A cart's console has a T-shaped opening toward the operator. This panel closes it from behind and carries the controls.
- Datum: centreline, console's outer face, floor (x, y, z). The console's skin is 2 thick, ±330 wide, with R45 corners.
- Opening: a band from z 895 up, running 122 back along both sides; a tongue ±127 wide down to z 427.
- M5 studs on the skin: x ±138 at z 450, 650, 840; x ±250 at z 884.
- A cap's foam seal lies at z 1038.
- Label printer: cut-out 77 × 101 at (−203, 971). Switch pocket: 107 × 54, R7, at (198, 989), held by two M5 weld studs on this panel's back at (134, 989) and (262, 989). Push button: 16 mm at (0, 1002). Lamp: 6 mm at (0, 983).
- A throttle housing is screwed through to a bracket behind: M5 at (±18, 728) and (0, 700), to be aligned on assembly. Its cable grommet needs a 25 mm hole at (0, 882).
- Hand pressure only; splashed daily. 200 a year.

As a separate panel, the fascia can be fitted with printer, switches and lamp on the bench before it goes into the console.

It is 2 mm 5052 sheet, laser-cut so that all the openings come from one program, then rolled at two corners and powder coated. The switch pocket's two studs are welded to its back; they are separate parts, which the program leaves out. The outside radius is 43, which nests inside the console's R45 corner.

The panel laps 22 mm behind the opening's front edges and 15 mm at the ends of the side returns. The studs fall in the middle of the front lap. Their holes are 7 mm, which clears the welded foot of an M5 stud and gives some adjustment. The top edge ends at z 1038, where the cap's seal lies.

The lap is sealed from outside. The console's skin stands 2 mm proud of the panel, so its edges under the band and the tongue catch water that runs down, and this would creep through a dry lap to the electrics. Once the panel is bolted in, a fillet of neutral-cure silicone therefore fills that 2 mm step along the opening's whole edge, up to the cap's seal on both sides. It is sloped so that water runs off over the skin. To take the panel out, the fillet has to be cut, and it is laid anew afterwards.

The three throttle holes are also 7 mm for M5, so the housing can be lined up before it is tightened. Its load goes through to the bracket, so the sheet needs no ribs there.

The part in CadQuery (millimetres):

```python
"""Fascia. The dark T lies behind the shell's opening, on studs."""

import cadquery as cq

SIDES = (1, -1)
GROMMET_HOLE = 25
STUD_PASS = 7
WIDTH = 660
CORNER = 45
HALF = WIDTH / 2
SKIN = 2  # thickness of the console's skin and of this panel
PANEL_GASKET = (3, 2)
BAND_Z = 895
BAND_TOP = 1040
BAND_WRAP = 122
TONGUE_HALF = 127
TONGUE_Z = 427
FASCIA_LAP = 22  # behind the shell, whose edge is sealed to this panel with silicone once it is bolted in
FASCIA_STUDS = [(s * (TONGUE_HALF + FASCIA_LAP / 2), z) for s in SIDES for z in (450, 650, 840)] + [(s * 250, BAND_Z - FASCIA_LAP / 2) for s in SIDES]
PRINTER_AT = (-203, 971)
PRINTER_CUT = (77, 101)
RECESS_AT = (198, 989)
RECESS = (107, 54, 12)
RECESS_ROUND = 7
BUTTON_Z = 1002
LAMP_Z = 983
BUTTON_D = 16
LAMP_D = 6
FASCIA_TOP = BAND_TOP - PANEL_GASKET[1]
BAR_Z = 850
HEAD_SCREWS = [(18, -122), (-18, -122), (0, -150)]
HEAD_PASS_Z = 32
HEAD_SCREW_PASS = 7


def block(half, y0, y1, radius, z0, z1):
    """A block with its two upright front corners rounded."""
    return (
        cq.Workplane("XY", origin=(0, y0, z0))
        .box(2 * half, y1 - y0, z1 - z0, centered=(True, False, False))
        .edges("|Z and <Y")
        .fillet(radius)
    )


def wrap(half, closed_y, open_y, radius, z0, z1):
    """A wall with two rolled corners, shut at one end and open at the other."""
    outer = block(half, closed_y, open_y, radius, z0, z1)
    return outer.cut(block(half - SKIN, closed_y + SKIN, open_y, radius - SKIN, z0, z1))


band, tongue, foot = BAND_Z - FASCIA_LAP, TONGUE_HALF + FASCIA_LAP, TONGUE_Z - FASCIA_LAP
back = cq.Workplane("XZ", origin=(0, 2 * SKIN, 0))


def pad(place, size, radius):
    """A rounded rectangle through the panel's thickness."""
    return back.center(*place).rect(size[0], size[1]).extrude(SKIN).edges("|Y").fillet(radius)


def through(places, d):
    """Round bars through the panel's thickness."""
    return back.pushPoints(places).circle(d / 2).extrude(SKIN)


leg = (
    back.center(0, (band + foot) / 2)
    .rect(2 * tongue, band - foot)
    .extrude(SKIN)
    .edges("|Y and <Z")
    .fillet(10)
)

result = (
    wrap(HALF - SKIN, SKIN, BAND_WRAP + 15, CORNER - SKIN, band, FASCIA_TOP)
    .union(leg)
    .cut(pad(PRINTER_AT, PRINTER_CUT, 1))
    .cut(pad(RECESS_AT, RECESS, RECESS_ROUND))
    .cut(through([(0, BUTTON_Z)], BUTTON_D + 0.2))
    .cut(through([(0, LAMP_Z)], LAMP_D + 0.2))
    .cut(through(FASCIA_STUDS, STUD_PASS))
    .cut(through([(x, BAR_Z + z) for x, z in HEAD_SCREWS], HEAD_SCREW_PASS))
    .cut(through([(0, BAR_Z + HEAD_PASS_Z)], GROMMET_HOLE))
)
```
